We need the rotating output member of a planetary wheel drive, 400 a year. Datum: its axis, with z = 0 where the planets' outer washers rest and the wheel toward +z. Three planets, 32 mm over the teeth, sit 24 mm off the axis; with washers they fill 16.8 mm. Their pins are 10 × 32 mm. A 5 mm end plate lies at z = -17, with M5 screws 28 mm off the axis, midway between planets. The ring gear's teeth reach in to 76 mm diameter. The 20 mm sun enters from below, and its 22 mm bearing sits at z = 1 to 8. Two 55 × 80 × 13 bearings stand at z = 14 and 33, held by an M55 × 1.5 nut that ends at z = 59. The wheel seats at z = 60, with a 30 mm bore and ten M6 screws on a 42 mm circle. It brings 3,000 N at z = 54.5, 1,500 N sideways at 100 mm radius, and 128 N m.

Planets, bearings and wheel all hang on this part, so I make it in one piece and avoid a joint in the torque path. It is turned and milled from 42CrMo4 bar, bought tempered, and the main journal and sun bearing seat are ground in one holding.

The journal is 55 mm across. Load and shove bend it with 3,000 × 0.015 + 1,500 × 0.1 = 195 N m at the outer bearing, or 12 MPa. Where the wheel's screw holes cross the thread relief, it is 14 MPa. A 62 mm shoulder stops the first inner ring, and a 2.5 mm relief lets the thread run out.

Each planet gets a 34 mm window, 17 mm deep, with 1 mm of air round its teeth. The windows break through the 70 mm rim, so the planets reach the ring gear, and the posts between them take the M5 threads. Pin holes are blind and 9.97 mm across for a press fit. The wheel threads are 15 mm deep.

CAD program (CadQuery, mm):

```python
"""Carrier. Planet carrier, output shaft and wheel flange in one."""

import math
import cadquery as cq


def polar(radius, angle, centre=(0, 0)):
    return centre[0] + radius * math.cos(math.radians(angle)), centre[1] + radius * math.sin(math.radians(angle))


def bolt_circle(diameter, count, first=0):
    return [polar(diameter / 2, first + 360 * k / count) for k in range(count)]


SEAT = 0.01  # grip on a bearing's ring (k5 on shafts, N7 in bores), or the play of a ground sliding seat (h6)
PRESS = 0.02  # grip of a hub on its shaft, or of a hole on its dowel
SLIP = 0.04  # a spigot under its bore
LEAD, SMALL_LEAD = 0.5, 0.3  # lead-in chamfers
PITCH = {3: 0.5, 4: 0.7, 5: 0.8, 6: 1, 10: 1.5, 16: 1.5, 55: 1.5}
SPIGOT_L = 6
MODULE = 1
SUN_TEETH = 18
PLANET_TEETH = 30
PLANETS = 3
PLANET_CIRCLE = MODULE * (SUN_TEETH + PLANET_TEETH)
PLANET_AT = bolt_circle(PLANET_CIRCLE, PLANETS)
PILOT_BEARING = (8, 22, 7)
MAIN_BEARING = (55, 80, 13)
CASE_T = 47
COVER_T = 13
HOUSING_Z = CASE_T + COVER_T
INNER_MAIN_Z = 8
RING_W = 17
CARRIER_Z = HOUSING_Z - SPIGOT_L  # the floor of the planets' windows, counted from the gear case's inner face; in this program it is z = 0
CARRIER_D, CARRIER_T, CARRIER_SHOULDER_D, CARRIER_BORE, WINDOW_D = 70, 13, 62, 26, 34
CARRIER_SEAT_Z = SPIGOT_L + INNER_MAIN_Z
PILOT_SEAT_DEPTH, PILOT_RELIEF_D, PILOT_RELIEF_DEPTH = 8, 15, 9.5
PLANET_PIN = (10, 32)
PLANET_PIN_DEPTH = 10.5
PLANET_PIN_BORE = PLANET_PIN[0] - 1.5 * PRESS
POST_THREAD_DEPTH = 13
POSTS = bolt_circle(56, PLANETS, 180 / PLANETS)
NUT_THREAD = 55
JOURNAL_END, JOURNAL_LEAD_L, THREAD_RELIEF_D, THREAD_RELIEF_W = 50, 0.8, 52.6, 2.5
WHEEL_Z = 76
RECESS_DEPTH = 38
WHEEL_SPIGOT_D, WHEEL_SPIGOT_L, WHEEL_THREAD_DEPTH, CENTRE_HOLE_D = 30, 21, 15, 4
WHEEL_SCREWS = bolt_circle(42, 10)
OUTPUT_FACE_Z = WHEEL_Z + RECESS_DEPTH - CARRIER_Z


def hole(points, z, d, depth, up=False):
    """Cutters for holes from height z, downwards or up."""
    return (
        cq.Workplane("XY", origin=(0, 0, z))
        .pushPoints(points)
        .circle(d / 2)
        .extrude(depth if up else -depth)
    )


def drill_depth(size, depth):
    return round(depth + 1.6 * PITCH[size], 1)


def ream_drill(d):
    return round(d - 0.2, 1)


def tapped(points, z, size, depth, up=False):
    """A blind thread, drilled deeper for the tap's lead."""
    drilled = hole(points, z, size - PITCH[size], drill_depth(size, depth), up)
    return hole(points, z, size, depth, up).union(drilled)


def dowel_hole(points, z, d, depth, up=False):
    """A blind hole, drilled a millimetre deeper than it is reamed."""
    return hole(points, z, d, depth, up).union(hole(points, z, ream_drill(d), depth + 1, up))


JOURNAL_R, PILOT_SEAT_R = (MAIN_BEARING[0] + SEAT) / 2, (PILOT_BEARING[1] - SEAT) / 2
WHEEL_SPIGOT_R = (WHEEL_SPIGOT_D - SLIP) / 2

end = OUTPUT_FACE_Z + WHEEL_SPIGOT_L
carrier = (
    cq.Workplane("XZ")
    .moveTo(0, end - CENTRE_HOLE_D / 2)
    .lineTo(CENTRE_HOLE_D / 2, end)
    # wheel spigot and nut thread
    .lineTo(WHEEL_SPIGOT_R - 0.8, end)
    .lineTo(WHEEL_SPIGOT_R, end - 0.8)
    .lineTo(WHEEL_SPIGOT_R, OUTPUT_FACE_Z + 0.4)
    .tangentArcPoint((0.4, -0.4))
    .lineTo(NUT_THREAD / 2 - 1, OUTPUT_FACE_Z)
    .lineTo(NUT_THREAD / 2, OUTPUT_FACE_Z - 1)
    .lineTo(NUT_THREAD / 2, JOURNAL_END + THREAD_RELIEF_W)
    # thread relief
    .lineTo(THREAD_RELIEF_D / 2, JOURNAL_END + THREAD_RELIEF_W)
    .lineTo(THREAD_RELIEF_D / 2, JOURNAL_END)
    # journal
    .lineTo(JOURNAL_R - SMALL_LEAD, JOURNAL_END)
    .lineTo(JOURNAL_R, JOURNAL_END - JOURNAL_LEAD_L)
    .lineTo(JOURNAL_R, CARRIER_SEAT_Z + 0.4)
    .tangentArcPoint((0.4, -0.4))
    .lineTo(CARRIER_SHOULDER_D / 2, CARRIER_SEAT_Z)
    # disc
    .lineTo(CARRIER_SHOULDER_D / 2, CARRIER_T)
    .lineTo(CARRIER_D / 2 - LEAD, CARRIER_T)
    .lineTo(CARRIER_D / 2, CARRIER_T - LEAD)
    .lineTo(CARRIER_D / 2, -RING_W)
    # inside
    .lineTo(CARRIER_BORE / 2, -RING_W)
    .lineTo(CARRIER_BORE / 2, 0)
    .lineTo(PILOT_SEAT_R + LEAD, 0)
    .lineTo(PILOT_SEAT_R, LEAD)
    .lineTo(PILOT_SEAT_R, PILOT_SEAT_DEPTH)
    .lineTo(PILOT_RELIEF_D / 2, PILOT_SEAT_DEPTH)
    .lineTo(PILOT_RELIEF_D / 2, PILOT_RELIEF_DEPTH)
    .lineTo(0, PILOT_RELIEF_DEPTH)
    .close()
    .revolve(360, (0, 0, 0), (0, 1, 0))
    .cut(hole(PLANET_AT, 0, WINDOW_D, RING_W))
    .cut(dowel_hole(PLANET_AT, 0, PLANET_PIN_BORE, PLANET_PIN_DEPTH, up=True))
    .cut(tapped(POSTS, -RING_W, 5, POST_THREAD_DEPTH, up=True))
    .cut(tapped(WHEEL_SCREWS, OUTPUT_FACE_Z, 6, WHEEL_THREAD_DEPTH))
)

result = carrier
```
